Please design the screw cap for a drone's 10 litre spray tank. It is opened at every refill, often with gloves on.

Heights are from the flat boss on the tank. The neck has an M98 x 3 outside thread and an 80 mm mouth, and its rim is 21 mm up, ending in a narrow bead of 44.5 mm radius. A flat rubber ring, 97 mm outside, 80 mm inside and 2.5 mm thick, lies in the cap; the bead should sink 0.5 mm into it. The cap must not reach the boss.

The tank breathes through a bought vent valve in the cap: M5 thread 7.5 mm long, with a wing head 36 mm long and 8 mm wide on top. Pressure is 0.04 bar at most. Expect spray chemicals and sun. 400 a year.

UV-stabilised PP resists the chemicals and the sun, and moulding gives the grip ribs for nothing. At 400 a year an unscrewing core isn't worth its cost, so the cap is moulded with a plain bore and the thread is turned afterwards. It ends short of the floor, and the seal's rim lies behind it on a small ledge.

The top is 3 mm thick and the skirt 24 mm deep overall. With the bead sunk 0.5 mm into the ring, the skirt's edge stays 2 mm above the boss.

Twenty ribs, 8 mm wide and 1.2 mm proud, give gloves a hold. They taper by 1.5° to leave the mould.

A 3 mm top is too thin for the vent's thread, so a 10 mm boss underneath makes it 7.5 mm. It stands 27 mm off centre, where it clears the neck's mouth and the threading tool, and the wing head stays within the cap's raised rim.

The part in CadQuery (millimetres):

```python
"""Filler cap. Its top is at z = 0."""

import cadquery as cq

NECK_D = 98
CAP_D = 103.6
CAP_HIGH = 24
CAP_WALL = 3
CAP_RIBS = 20
CAP_RIM = 1
VENT_OFF, VENT_D, VENT_BOSS = -27, 5, 7.5
CAP_LEDGE = 0.6
CAP_LEDGE_R = 47.2

bore, r = NECK_D / 2, CAP_D / 2
section = [(0, 0), (r - 5.5, 0), (r - 5, CAP_RIM), (r - 0.5, CAP_RIM), (r, -CAP_HIGH), (bore + 0.3, -CAP_HIGH), (bore, 0.3 - CAP_HIGH),
           (bore, -CAP_WALL - CAP_LEDGE), (CAP_LEDGE_R, -CAP_WALL - CAP_LEDGE), (CAP_LEDGE_R, -CAP_WALL), (0, -CAP_WALL)]
cap = (
    cq.Workplane("XZ")
    .polyline(section)
    .close()
    .revolve(360, (0, 0, 0), (0, 1, 0))
    .edges(">Z")
    .edges(cq.selectors.RadiusNthSelector(-1))
    .fillet(2)
)

rib = (
    cq.Workplane("XY")
    .placeSketch(cq.Sketch().rect(3.2, 8).vertices().fillet(1.2))
    .extrude(CAP_HIGH - 3, taper=1.5)
    .val()
)
ribs = (
    cq.Workplane("XY", origin=(0, 0, -CAP_HIGH))
    .polarArray(r - 0.4, 9, 360, CAP_RIBS)
    .eachpoint(lambda loc: rib.moved(loc), True)
)

vent = cq.Solid.makeCone(
    VENT_D, VENT_D - 0.1, VENT_BOSS - CAP_WALL,
    cq.Vector(VENT_OFF, 0, -CAP_WALL), cq.Vector(0, 0, -1),
)

result = (
    cap.union(ribs)
    .union(cq.Workplane(obj=vent))
    .copyWorkplane(cq.Workplane("XY"))
    .pushPoints([(VENT_OFF, 0)])
    .hole(VENT_D, VENT_BOSS)
)
```
